Outdoors, a gearmotor 42 mm across needs a weatherproof housing whose far end opens, so that its two plugs can be reached. At the near end the housing's body stands in an aluminium foot with a recess 60.2 mm across and 3 mm deep; the recess's floor is zero. The motor ends at 133.2 mm. A screwed cap, M56 x 1.5, closes the end and seats at 145.2 mm. Its 2 mm O-ring lies in a 53.4 mm groove over the last 3 mm before that seat. Two leads, 6.5 and 5.5 mm thick and 7 mm apart, enter from the side at 40.2 mm, through a cable-gland boss that is welded on. Their sheaths end there, and cores up to 1.9 mm thick run on beside the motor. There is no load beyond handling, and 600 are wanted a year.

Foot and gland boss are aluminium and welded, so this is a 6061-T6 tube, turned to 60 mm outside and 145.2 mm long. A 54 mm bore leaves 6 mm round the motor for the cores and a 3 mm wall to weld to.

The thread sits at the open end and runs out into a 2.5 mm relief, so the tool has somewhere to stop. The wall is thinnest at the seal, 1.7 mm, which is enough for a part that carries no load.

Beyond the thread the bore opens to 56.6 mm. That leaves 1.6 mm for the 2 mm O-ring, a 20% squeeze, and the ring passes no thread on its way in. A 0.4 mm chamfer leads it in.

The two leads span 7 + 6 = 13 mm side by side, so the side hole is 16 mm. It goes through one wall only.

The model, in CadQuery:

```python
"""Cover tube. The floor of the foot's recess, zero in the brief, is at z = 80.8 here; the open end is up."""

import cadquery as cq

MOUNT_FACE = 77
RELIEF_W = 2.5
COVER_D = 60
COVER_END = 231
FOOT_T = 6
COVER_CAP_T = 5
BOSS_Z = 121
COVER_WALL = 3
GASKET_SET = 0.8
FOOT_RECESS = 3
LEAD_HOLE = 16
COVER_THREAD = 56
COVER_THREAD_FROM = 211
COVER_SEAL_BORE = 56.6
FOOT_Z, TUBE_END = MOUNT_FACE + GASKET_SET, COVER_END - COVER_CAP_T
COVER_GROOVE_FROM = TUBE_END - 3
COVER_BORE, FOOT_TOP = COVER_D - 2 * COVER_WALL, FOOT_Z + FOOT_T
TUBE_FROM = FOOT_TOP - FOOT_RECESS
TUBE_RELIEF_D = COVER_THREAD + 0.4
TUBE_RELIEF_FROM = COVER_THREAD_FROM - RELIEF_W
CHAMFER = 0.4

tube = (
    cq.Workplane("XZ")
    .polyline([
        (COVER_BORE / 2, TUBE_FROM),
        (COVER_D / 2, TUBE_FROM),
        (COVER_D / 2, TUBE_END),
        (COVER_SEAL_BORE / 2 + CHAMFER, TUBE_END),
        (COVER_SEAL_BORE / 2, TUBE_END - CHAMFER),
        (COVER_SEAL_BORE / 2, COVER_GROOVE_FROM - 1),
        (COVER_THREAD / 2, COVER_GROOVE_FROM - 1 - (COVER_SEAL_BORE - COVER_THREAD) / 2),
        (COVER_THREAD / 2, COVER_THREAD_FROM),
        (TUBE_RELIEF_D / 2, COVER_THREAD_FROM),
        (TUBE_RELIEF_D / 2, TUBE_RELIEF_FROM),
        (COVER_BORE / 2, TUBE_RELIEF_FROM),
    ])
    .close()
    .revolve(360, (0, 0, 0), (0, 1, 0))
)
lead_hole = (
    cq.Workplane("YZ", origin=(COVER_D / 2, 0, BOSS_Z))
    .circle(LEAD_HOLE / 2)
    .extrude(-4 * COVER_WALL)
)

result = tube.cut(lead_hole)
```
